This fitting connects the vacuum hose to the end of a filtration manifold. All filtrate leaves through it.

Measure from the port's end face, a steel ring 18.4 mm inside and 21 mm over its flats:

- The port is G3/8 female, threaded from 3.2 to 15 mm deep.
- Ahead of the thread is a 17.5 mm counterbore for a 14 × 2 mm FKM O-ring.
- The port's axis is 32 mm above the bench.

The hose is vacuum hose of 8 mm bore, pushed on by hand with no more than about 60 N. It must stay on at full vacuum and at 0.3 bar of back-rinse pressure. Allow for a 50 N sideways tug at the tip.

A 4 mm brush must pass, and the taps upstream have 5 mm bores. The fitting comes out for cleaning, meets water and ethanol, and is sterilised at up to 180 °C. We need 800 a year.

Filtrate runs through this piece, so it is 316L. It is turned from 27 mm hexagon bar, which supplies the spanner flats.

**Seal.** The O-ring sits in an undercut 14.3 mm across and 3.15 mm long, between thread and head. The counterbore leaves (17.5 − 14.3)/2 = 1.6 mm for the 2 mm cord, a squeeze of 20%. The head stops on the port's steel face, so tightening harder does not change that squeeze.

**Hose end.** Three ridges rise gently from 8.3 to 9.5 mm and drop back over 1 mm, so the hose goes on more easily than it comes off. They stretch an 8 mm hose by 19%. I estimate up to 55 N to push it on, to be tested.

**Bore.** 5.5 mm passes the brush and is no narrower than the taps. It leaves a 1.4 mm wall at the ridges' roots. A 50 N tug at the tip gives 50 × 28.5 / 45 = 32 MPa beside the head, low for 316L.

The part in build123d (millimetres):

```python
"""Hose barb."""

from math import radians, tan
from build123d import *

PORT_D = 16.662
UNDERCUT_D = 14.3
UNDERCUT_L = 3.15
HEAD_AF, HEAD_L = 27, 6.5
SHANK_L = 12
BARB_L, BARB_CREST, BARB_ROOT, BARB_STEP, BARB_RIDGES = 28.5, 9.5, 8.3, 8, 3  # for vacuum hose of 8 bore (5/16 inch); wider hose does not grip
BARB_BORE = 5.5


def outline(corners, mirrored=False):
    """A sketch from (x, y) or rounded (x, y, radius) corners; mirrored: they are its half on one side of x."""
    corners = corners + [(x, -y, *radius) for x, y, *radius in corners[::-1]] * mirrored
    with BuildSketch() as shape:
        add(Face(Wire.make_polygon([corner[:2] for corner in corners])))
        for x, y, radius in [corner for corner in corners if len(corner) == 3]:
            fillet(shape.vertices().sort_by_distance((x, y, 0))[0], radius)
    return shape.sketch


def turned(corners):
    """A body of revolution about z from (diameter, z) or rounded (diameter, z, radius) corners."""
    with BuildPart() as body:
        with BuildSketch(Plane.XZ):
            add(outline([(d / 2, *rest) for d, *rest in corners]))
        revolve(axis=Axis.Z)
    return body.part


def hexagon_outline(af, z0, z1):
    """The turned outline of a hexagon: both faces chamfered at 30 degrees."""
    face, corners = af - 1, af * 1.2
    drop = (corners - face) / 2 * tan(radians(30))
    return [(face, z0), (corners, z0 + drop), (corners, z1 - drop), (face, z1)]


def hexagon(af, z0, z1):
    with BuildPart() as body:
        with BuildSketch(Plane.XY.offset(z0)):
            RegularPolygon(af / 2, 6, major_radius=False)
        extrude(amount=z1 - z0)
        add(turned([(0, z0), *hexagon_outline(af, z0, z1), (0, z1)]), mode=Mode.INTERSECT)
    return body.part


SHANK = [(PORT_D - 2, -SHANK_L), (PORT_D, 1 - SHANK_L), (PORT_D, 0)]
UNDERCUT = [(PORT_D, -UNDERCUT_L), (UNDERCUT_D, -UNDERCUT_L), (UNDERCUT_D, 0)]
BARB_TIP = HEAD_L + BARB_L
BARB = [p for k in range(BARB_RIDGES) for z in [BARB_TIP - k * BARB_STEP] for p in ((BARB_ROOT, z), (BARB_CREST, z - BARB_STEP + 1.5), (BARB_CREST, z - BARB_STEP + 1))]
BARB += [(BARB_ROOT, BARB_TIP - BARB_RIDGES * BARB_STEP), (BARB_ROOT, HEAD_L)]


def make_blind_plug():
    with BuildPart() as plug:
        add(hexagon(HEAD_AF, 0, HEAD_L))
        add(turned([(0, -SHANK_L), *SHANK[:-1], *UNDERCUT, (0, 0)]))
    return plug.part


with BuildPart() as barb:
    add(make_blind_plug())
    add(turned([(0, BARB_TIP), *BARB, (0, HEAD_L)]))
    Hole(BARB_BORE / 2)

result = barb.part
```
